Four separate quadcopter arms meet under the body. This part closes the joint from below and holds their roots against the deck above.

1. Datum: centre of the board stack, y toward the tail, mm. M3 screws pass up through it at (±15.25, ±15.25), (±16, −5.5), (±4.5, 2), (±4.5, 17) and (±18.5, 26).
2. At full thrust each arm's inner end presses down with about 120 N, next to the screws at x ±4.5.
3. A hex key must reach past it from below to screws at (±17.5, 7), and the struts that they hold go in the same way; keep 4 mm of radius clear there.
4. The aircraft lands on the screw heads under this part.
5. It should insulate and weigh little. 600 are needed a year.

The load arrives beside the screws that carry it, so a flat plate is enough. I rout it from 3 mm phenolic laminate, which insulates. One set-up does it: the lead-ins and the eased rim are all on the face that the screws enter.

The outline follows the screws, with 3.5 mm of radius round most of the outer ones and 4.5 mm round the pair at (±16, −5.5). At the tail it runs on past the last screws to corners round (±15.25, 32), also of 3.5 mm radius, which back the rear arms. At the hex key's place the sides are hollowed to a 4.5 mm radius, which leaves a waist 26 mm wide. Both ends are hollowed between their corners to save weight. The plate comes out about 54 by 44 mm. All twelve holes are plain 3.2 mm clearance holes, so the screws draw the plate up against the arms.

The part in FreeCAD (millimetres):

```python
"""Clamp plate, drawn upside down: the face that the screws enter is on top.
The origin lies 22.5 mm from the board stack's centre, toward the tail."""

import math
import FreeCAD as App
import Part
from FreeCAD import Vector

clamp_t = 3
plate_chamfer = 0.3
lead_in = 0.3  # where a screw enters a hole
m3_hole = 3.2
ear_r = 3.5
post_d = 5  # thick enough to be tapped M3
sleeve_d = 7
stack_y = -22.5  # centre of the board stack
board_large = 30.5
tail_y = 47
mid_post_x, mid_post_reach = 18.5, 26  # spread so that a speed controller of 46 x 46 lies between the posts
rear_post = (mid_post_x, stack_y + mid_post_reach)
video_y = (rear_post[1] + post_d / 2 + tail_y - sleeve_d / 2) / 2  # a video board of 37 x 37 lies between the posts and the sleeves
front_stack, rear_stack = [(board_large / 2, stack_y + s * board_large / 2) for s in (-1, 1)]
front_video = (board_large / 2, video_y - board_large / 2)
front_root, front_outer, rear_root = (4.5, -20.5), (16, -28), (4.5, -5.5)  # two screws in line hold each arm; the rear arm's outer one ends in the rear post
strut_root = (17.5, -15.5)
clamp_rim = [(0, -52.5, -17), (*front_stack, ear_r), (*front_outer, 4.5), (*strut_root, -4.5), (*rear_stack, ear_r),  # the strut and its screw pass its waist
             (*rear_post, ear_r), (*front_video, ear_r), (0, 20, -14)]


def both(*points):
    """Points of the right half, each with its twin on the left."""
    return [(side * x, y) for x, y in points for side in (-1, 1)]


def mirrored(turns):
    """The turns of a whole outline, from those of its right half."""
    return turns + [(-x, y, r) for x, y, r in reversed(turns) if x]


def outline(turns):
    """A face bounded by arcs (x, y, radius) and their tangents, anticlockwise; hollow arcs have a negative radius."""
    following_turns = turns[1:] + turns[:1]
    runs = []
    for (x0, y0, r0), (x1, y1, r1) in zip(turns, following_turns):
        heading = math.atan2(y1 - y0, x1 - x0) - math.asin((r1 - r0) / math.hypot(x1 - x0, y1 - y0))
        out = Vector(math.sin(heading), -math.cos(heading), 0)
        runs.append((Vector(x0, y0, 0) + out * r0, Vector(x1, y1, 0) + out * r1))
    edges = []
    for (start, end), (following, _), (x, y, r) in zip(runs, runs[1:] + runs[:1], following_turns):
        centre = Vector(x, y, 0)
        to_middle = (end - centre) + (following - centre)  # every arc turns by less than 180 degrees
        middle = centre + to_middle * (abs(r) / to_middle.Length)
        edges += [Part.LineSegment(start, end).toShape(), Part.Arc(end, middle, following).toShape()]
    return Part.Face(Part.Wire(edges))


def holes(points, diameter):
    """Cylinders to take out of the plate."""
    return [Part.makeCylinder(diameter / 2, clamp_t + 2, Vector(x, y, -1)) for x, y in points]


def top_edges(shape):
    """The edges that lie in the top face."""
    return [e for e in shape.Edges if e.CenterOfMass.z > clamp_t - 0.01]


plate = outline(mirrored(clamp_rim)).extrude(Vector(0, 0, clamp_t))
plate = plate.makeChamfer(plate_chamfer, top_edges(plate))

plate = plate.cut(holes(both(front_root, front_outer, rear_root, rear_post, front_stack, rear_stack), m3_hole))
mouths = [e for e in top_edges(plate) if e.isClosed()]
result = plate.makeChamfer(lead_in, mouths)

Part.show(result)
```
